The backbone of a soldering robot's head: it joins the lifting axis to the cross carriage. 300 a year. Seen from the front, x is from its middle, z from its lower edge.

- Carriage behind: M4 threads at x = -12 and 9, dowels 4 mm at x = 16.5, all at z = 5.5 and 76.5.
- In front: rail 12 x 200 mm, centred at x = -22, z = 115, M3 screws at z = 27.5, 77.5, 152.5 and 202.5; it must stand upright without measuring.
- Motor behind, shaft at (6, 166), pilot 38.1 mm and 1.6 mm high, M4 on a 47.14 mm square. The rear box's 1.5 mm sheet lies between.
- Rear box: M4 spacers at x = -30 and 10, z = 127; 12 mm cable hole at (27, 127).
- Also in front: M4 stop pins at x = -22, z = 10 and 220; home sensor on M3 screws at x = 8.25 and 27.75, z = 219.5.
- Idler carrier 31 x 20 x 6 mm, flush with the front, centred at (10.5, 22), moves 1.5 mm up and down by an M3 screw from below at x = 0. Two M3 screws at x = 21, z = 17 and 27, clamp it.
- Two M3 heads behind, at x = 11 and 29, z = 39.5, must take a key.
- Cover: 75.6 mm wide inside, 226 mm high, M3 screws in each side at z = 25, 147, 162 and 208.
- Floor below: M3 screws at x = -30 and 30.
- Load: 30 N, 94 mm ahead.

Two axes meet here, so I want every seat in one piece: a milled 6061 plate, 75.6 x 225 x 10 mm. It fills the cover's width, and M3 threads in its edges hold the cover.

The load's moment is 30 x 94 = 2,820 N mm. At the weakest level the 38.3 mm motor hole leaves 37.3 mm of width, so the stress is 2,820 / (37.3 x 10² / 6) = 4.5 MPa. Stiffness and thread depth matter more than strength.

Two 3 mm dowels at x = -29.5 touch the rail's side. The fitter pushes the rail against them and it is upright. The plate itself goes over the carriage's dowels, and its four M4 heads are sunk 4.5 mm. The lower dowel has a round 4.02 mm hole, the upper one an upright slot, 4.02 mm wide and 5 mm high. A second round hole would leave a 4 m6 dowel only 0.008 to 0.016 mm of play, so two parts milled to 0.02 mm over the 71 mm between the dowels might not go together. The slot gives the upper dowel 0.5 mm up and down, and still sets the plate's angle.

The idler carrier lies in a pocket 6 mm deep and 23 mm high, which gives the 1.5 mm each way. A 3.4 mm hole from the lower edge lets in its screw. Two 6.5 mm holes pass the key to the screws behind. The rear box's sheet takes up 1.5 mm of the motor's 1.6 mm pilot, so the 38.3 mm hole only clears it; the four screws place the motor, closely enough for a belt.

The model, in CadQuery:

```python
"""Head plate."""

import cadquery as cq

PITCH = {3: 0.5, 4: 0.7, 5: 0.8, 6: 1, 8: 1.25, 12: 1, 16: 1}
CLEARANCE = {3: 3.4, 4: 4.5, 5: 5.5, 6: 6.6, 8: 9}
COUNTERBORE = {3: 6.5, 4: 8, 6: 11}
LEAD_IN = 0.5
DOWEL_HOLE = {3: 2.98, 4: 3.98}
DOWEL_SLIP = 4.02
DOWEL_TRAVEL = 0.5  # a dowel's room to each side in a slot


def grid(xs, ys):
    return [(x, y) for x in xs for y in ys]


def both(half, middle=0):
    return (middle - half, middle + half)


HEAD_PORT_D = 12
BEAM_Z = 418
SLIDE_Z = 145
Z_RANGE = (-80, 20)
Z_RAIL_AT = SLIDE_Z + sum(Z_RANGE) / 2
SHORT_RAIL = 200
RAIL_W = 12
SHORT_RAIL_SCREWS = (-87.5, -37.5, 37.5, 87.5)
Z_RAIL = 22
SENSOR_GAP, Z_FLAG_AT, SENSOR_SCREWS = 13.5, 41, grid([0], both(9.75))
Z_SENSOR = (SLIDE_Z + Z_RANGE[1] + Z_FLAG_AT + SENSOR_GAP, -18)
BUFFER_D = 10
Z_BUFFERS = grid(both((SHORT_RAIL + BUFFER_D) / 2, Z_RAIL_AT), [Z_RAIL])
Z_RAIL_DOWELS = grid(both(75, Z_RAIL_AT), [Z_RAIL + (RAIL_W + 3) / 2])
MOTOR57_SCREWS, MOTOR57_PILOT = grid(both(23.57), both(23.57)), 38.1  # NEMA 23
PILOT_PLAY = 0.2
Z_MOTOR = 166
Z_BELT = -6
Z_TENSIONER_X, Z_TENSIONER_Z, Z_TENSIONER_T, Z_TENSIONER_SCREWS, Z_TENSION = (-5, 26), (12, 32), 6, grid([21], (17, 27)), 1.5
CLAMP_SCREWS = grid(both(9), [-1.5])
X_CLAMP_AT = 20
X_ARM_Y = both(35.5)
X_ARM_SCREWS, X_ARM_DOWELS = grid((-12, 9), X_ARM_Y), grid([16.5], X_ARM_Y)
HEAD_Z = 377
HEAD_W = 78
HEAD_H = 226
HEAD_SHEET = 1.2
PLATE_W = HEAD_W - 2 * HEAD_SHEET
PLATE_T = 10
COVER_SCREW_Z, HEAD_FLOOR_SCREWS = (25, 147, 162, 208), grid([PLATE_T / 2], both(30))
BOX_SPACERS = grid((-30, 10), [127])
HEAD_PORT = (27, 127)


def shifted(points, x=0, y=0):
    return [(p[0] + x, p[1] + y) for p in points]


FRONT = cq.Workplane("XZ")
BACK = cq.Workplane("ZX", origin=(0, PLATE_T, 0))  # points are (z, x)
BOTTOM = cq.Workplane("YX")  # points are (y, x)
LEFT = cq.Workplane("ZY", origin=(-PLATE_W / 2, 0, 0))  # points are (z, y)
RIGHT = cq.Workplane("YZ", origin=(PLATE_W / 2, 0, 0))
ALONG_Z = cq.Workplane(cq.Plane((0, 0, 0), (0, 0, 1), (0, -1, 0)))  # the front, with x up


def seat(work, d, points):
    """A bore with its lead-in."""
    return work.pushPoints(points).cskHole(d, d + 2 * LEAD_IN, 90)


def dowel_slot(body, face, point):
    """The second dowel of a pair lies in a slot that points at the first: it sets the angle and leaves their distance free."""
    mouth = DOWEL_SLIP + 2 * LEAD_IN
    return (
        body.copyWorkplane(face)
        .pushPoints([point])
        .slot2D(2 * DOWEL_TRAVEL + DOWEL_SLIP, DOWEL_SLIP)
        .cutBlind(-PLATE_T)
        .copyWorkplane(face)
        .pushPoints([point])
        .slot2D(2 * DOWEL_TRAVEL + mouth, mouth)
        .cutBlind(-LEAD_IN, taper=45)
    )


def tapped(work, m, points, depth):
    """A blind thread, with the tap drill's hole three pitches deeper."""
    return work.pushPoints(points).cboreHole(m - PITCH[m], m, depth, depth + 3 * PITCH[m])


low = Z_TENSIONER_Z[0] - Z_TENSION
high = Z_TENSIONER_Z[1] + Z_TENSION
plate = cq.Workplane("XY").box(PLATE_W, PLATE_T, HEAD_H - 1, centered=(True, False, False))

# X arm
plate = (
    plate.copyWorkplane(FRONT)
    .pushPoints(shifted(X_ARM_SCREWS, y=BEAM_Z - HEAD_Z))
    .cboreHole(CLEARANCE[4], COUNTERBORE[4], 4.5)
)
lower_dowel, upper_dowel = [(BEAM_Z - HEAD_Z + y, x) for x, y in X_ARM_DOWELS]
plate = seat(plate.copyWorkplane(BACK), DOWEL_SLIP, [lower_dowel])
plate = dowel_slot(plate, BACK, upper_dowel)

# Z rail dowels and motor pilot
plate = seat(plate.copyWorkplane(ALONG_Z), DOWEL_HOLE[3], Z_RAIL_DOWELS)
plate = seat(plate.copyWorkplane(BACK), MOTOR57_PILOT + PILOT_PLAY, [(Z_MOTOR, -Z_BELT)])

# Z belt tensioner
tensioner = (
    cq.Workplane("XY")
    .box(Z_TENSIONER_X[1] - Z_TENSIONER_X[0] + 0.2, Z_TENSIONER_T, high - low, centered=False)
    .edges("|Y")
    .fillet(2.2)
    .translate((Z_TENSIONER_X[0] - 0.1, 0, low))
)
plate = (
    plate.cut(tensioner)
    .copyWorkplane(BOTTOM)
    .pushPoints([(Z_TENSIONER_T / 2, 0)])
    .hole(CLEARANCE[3], low)
)

# through holes
plate = (
    plate.copyWorkplane(FRONT)
    .pushPoints(shifted(CLAMP_SCREWS, X_CLAMP_AT, BEAM_Z - HEAD_Z))
    .hole(COUNTERBORE[3])  # the key's way to the X belt clamp
    .copyWorkplane(ALONG_Z)
    .pushPoints(shifted(grid(SHORT_RAIL_SCREWS, [Z_RAIL]), Z_RAIL_AT) + shifted(SENSOR_SCREWS, *Z_SENSOR))
    .hole(3)
    .copyWorkplane(FRONT)
    .pushPoints(Z_TENSIONER_SCREWS)
    .hole(3)
    .copyWorkplane(ALONG_Z)
    .pushPoints(Z_BUFFERS + shifted(MOTOR57_SCREWS, Z_MOTOR, Z_BELT))
    .hole(4)
    .copyWorkplane(FRONT)
    .pushPoints(BOX_SPACERS)
    .hole(4)
    .copyWorkplane(FRONT)
    .pushPoints([HEAD_PORT])
    .hole(HEAD_PORT_D)
)

# threads for the floor and the cover
plate = tapped(plate.copyWorkplane(BOTTOM), 3, HEAD_FLOOR_SCREWS, 7)
plate = tapped(plate.copyWorkplane(LEFT), 3, grid(COVER_SCREW_Z, [PLATE_T / 2]), 6)
plate = tapped(plate.copyWorkplane(RIGHT), 3, grid([PLATE_T / 2], COVER_SCREW_Z), 6)

result = plate
```
